Between a toy's motor and its second gear we need one rotating piece that slows the motor 3:1 and drives the next wheel at 30:9. It turns freely on a fixed 1 mm steel pin, at up to 4,500 rpm.

Heights are from the gearbox floor. Thrust faces stand at 0.15 and 3.8 mm. The motor's pinion (9 teeth, module 0.3, tips 3.5 mm across) is 5.5 mm away and spans 0.2 to 2.1 mm. The next wheel (30 teeth, module 0.3, tips 9.6 mm across) is 5.95 mm away and spans 1.75 to 3.65 mm. Under that wheel a 2.8 mm boss rises to 1.6 mm.

A cat's jerk puts 9 mN m on this piece. Greased. 100,000 a year.

Wheel and pinion are moulded as one piece in nylon, so no joint has to carry the torque between them. The ratios give 27 teeth and 9 teeth, both at module 0.3.

The wheel's face is 1.1 mm wide and ends 0.35 mm below the next wheel. Its tips, 8.7 mm across, pass the neighbouring boss with 0.2 mm to spare. The small pinion works hardest: 9 / 1.37 = 6.6 N at its teeth. It therefore runs along the next wheel's full face, and its profile is shifted outward by 0.5 module to avoid undercut roots. The bore is 1.1 mm, which leaves 0.5 mm of wall under those roots.

The piece is 3.35 mm long, with 0.3 mm of end play in all. The mould's gate would leave a stub on the flat face, close to the floor, so it sits in a well 1.8 mm wide and 0.4 mm deep.

The model, in CadQuery:

```python
"""First gear. z = 0 is the wheel's lower face, 0.3 mm above the gearbox floor.
FACES are heights from the middle of the toy, where the floor is at 9.7 mm."""

import math
import cadquery as cq

LEAD_IN = 0.3
PLAY = 0.1
STAGES, MODULES, CENTRES = [(9, 27), (9, 30), (8, 24)], (0.3, 0.3, 0.4), (5.5, 5.95, 6.6)
PRESSURE_ANGLE, BACKLASH, TIP_CLEARANCE = 20, 0.03, 0.1
SHIFT, ADDENDA, ROOT_ROUND = 0.5, (0.85, 1.15), 0.3
FACES = [(10, 11.1), (11.45, 13.35), (13.7, 17.2)]
PIN_D = 1
GATE_WELLS, GATE_WELL_D = [(2.3, 0.4), (2.3, 0.5), (2.9, 0.5)], 1.8


def involute(angle):
    return math.tan(angle) - angle


def teeth(stage, member):
    """The pinion (0) or the wheel (1) of a stage, with a tooth on +x. The wheel takes the shift that the centre distance leaves."""
    angle, module, counts = math.radians(PRESSURE_ANGLE), MODULES[stage], STAGES[stage]
    working = math.acos(module * sum(counts) / 2 * math.cos(angle) / CENTRES[stage])
    shifts = SHIFT, (involute(working) - involute(angle)) * sum(counts) / (2 * math.tan(angle)) - SHIFT
    tips = [module * (z / 2 + x + addendum) for z, x, addendum in zip(counts, shifts, ADDENDA)]
    count, tip, root = counts[member], tips[member], CENTRES[stage] - tips[1 - member] - TIP_CLEARANCE
    pitch, thickness = module * count / 2, module * (math.pi / 2 + 2 * shifts[member] * math.tan(angle)) - BACKLASH
    base, foot = pitch * math.cos(angle), root + ROOT_ROUND * module
    start = max(base, foot)
    middle = start + 0.4 * (tip - start)

    def half(radius):
        return thickness / (2 * pitch) + involute(angle) - involute(math.acos(base / radius))

    def at(radius, turn):
        return radius * math.cos(turn), radius * math.sin(turn)

    outline = cq.Workplane("XY").moveTo(*at(foot, -half(start)))
    for k in range(count):
        turn = math.tau * k / count
        if start > foot:
            outline = outline.lineTo(*at(start, turn - half(start)))
        outline = (
            outline.threePointArc(at(middle, turn - half(middle)), at(tip, turn - half(tip)))
            .lineTo(*at(tip, turn + half(tip)))
            .threePointArc(at(middle, turn + half(middle)), at(start, turn + half(start)))
        )
        if start > foot:
            outline = outline.lineTo(*at(foot, turn + half(start)))
        outline = outline.threePointArc(at(root, turn + math.pi / count), at(foot, turn + math.tau / count - half(start)))
    return outline.close()


def gate_well(stage):
    """Sinks the gate in the inner face of a stage's wheel, so that its vestige clears the case's floor and the teeth of the gear before."""
    radius, depth = GATE_WELLS[stage]
    return cq.Workplane("XY").center(radius, 0).circle(GATE_WELL_D / 2).extrude(depth, taper=10)


stage = 0

start = FACES[stage][0]
wheel = teeth(stage, 1).extrude(FACES[stage][1] - start)
pinion = teeth(stage + 1, 0).extrude(FACES[stage + 1][1] - start)
bore_d = PIN_D + PLAY

result = (
    wheel.union(pinion)
    .faces("<Z")
    .workplane(origin=(0, 0, 0))
    .cskHole(bore_d, bore_d + 2 * LEAD_IN, 90)
    .cut(gate_well(stage))
)
```
